The deck of a tracked vehicle is edged by a welded rim. This member closes the rim across the front, and again across the rear.

- The deck is 1,150 mm wide, with each corner cut off by 95 mm at 45 degrees; the next rim members follow those cuts.
- There are 40 mm of height under the 6 mm deck plate, which is welded on top.
- Two lengthwise deck members meet the inner face 350 mm either side of the middle.
- Two latch keepers sit on the outer face, centred 330 mm either side of the middle. Each has two 4 mm blind rivets, 13 mm apart, at mid-height.
- Someone may step on the edge between the deck members: 1 kN.
- Rain and washing water; 200 needed a year.

A closed section suits an edge that is stepped on and must shed water. I take 40 x 40 x 2 mm S235 tube: 1 kN in the middle of the 700 mm span gives 175 N m, or about 50 MPa.

The rim turns 45 degrees at each corner, so both ends are sawn at 22.5 degrees and meet the next tube on equal faces. The long outer face is 1,150 - 2 x 95 = 960 mm.

Four 4.2 mm holes in that face take the keepers' rivets. They also let air out while the ends are welded shut, so no separate vent is needed.

The model, in build123d:

```python
"""Rim end."""

import math
from build123d import *

RIVET_HOLE = 4.2
BODY_W = 1150
CORNER = 95
DECK_T = 6
TUBE = 40
TUBE_WALL = 2
TUBE_R = 4
RIM_MITRE = 22.5
KEEPER_HOLES = [(-26, -6.5), (-26, 6.5)]
HATCH_LATCH_Y = 330


def polar(r, angle):
    return r * math.cos(math.radians(angle)), r * math.sin(math.radians(angle))


def box_section(w, h, wall, r):
    with BuildSketch() as sketch:
        RectangleRounded(w, h, r)
        RectangleRounded(w - 2 * wall, h - 2 * wall, r - wall, mode=Mode.SUBTRACT)
    return sketch.sketch


DOWN = (Align.CENTER, Align.CENTER, Align.MAX)


def drill(d, depth, *places):
    """Holes down the Z axis of each place."""
    with Locations(*places):
        Cylinder(d / 2, depth, align=DOWN, mode=Mode.SUBTRACT)


def facing(point, way, x_dir=None):
    """A place whose Z axis points that way."""
    return Location(Plane(point, x_dir=x_dir, z_dir=way))


length = BODY_W - 2 * CORNER
rivets = [(TUBE / 2 + DECK_T + y, way * HATCH_LATCH_Y + z) for way in (-1, 1) for y, z in KEEPER_HOLES]
mitre = RIM_MITRE

with BuildPart() as tube:
    extrude(box_section(TUBE, TUBE, TUBE_WALL, TUBE_R), length / 2, both=True)
    for end in (-1, 1):
        x, z = polar(1, 90 + mitre)
        split(bisect_by=Plane((TUBE / 2, 0, end * length / 2), z_dir=(x, 0, end * z)), keep=Keep.BOTTOM)
    for y, z in rivets:
        drill(RIVET_HOLE, TUBE_WALL, facing((TUBE / 2, y, z), (1, 0, 0)))

result = tube.part
```
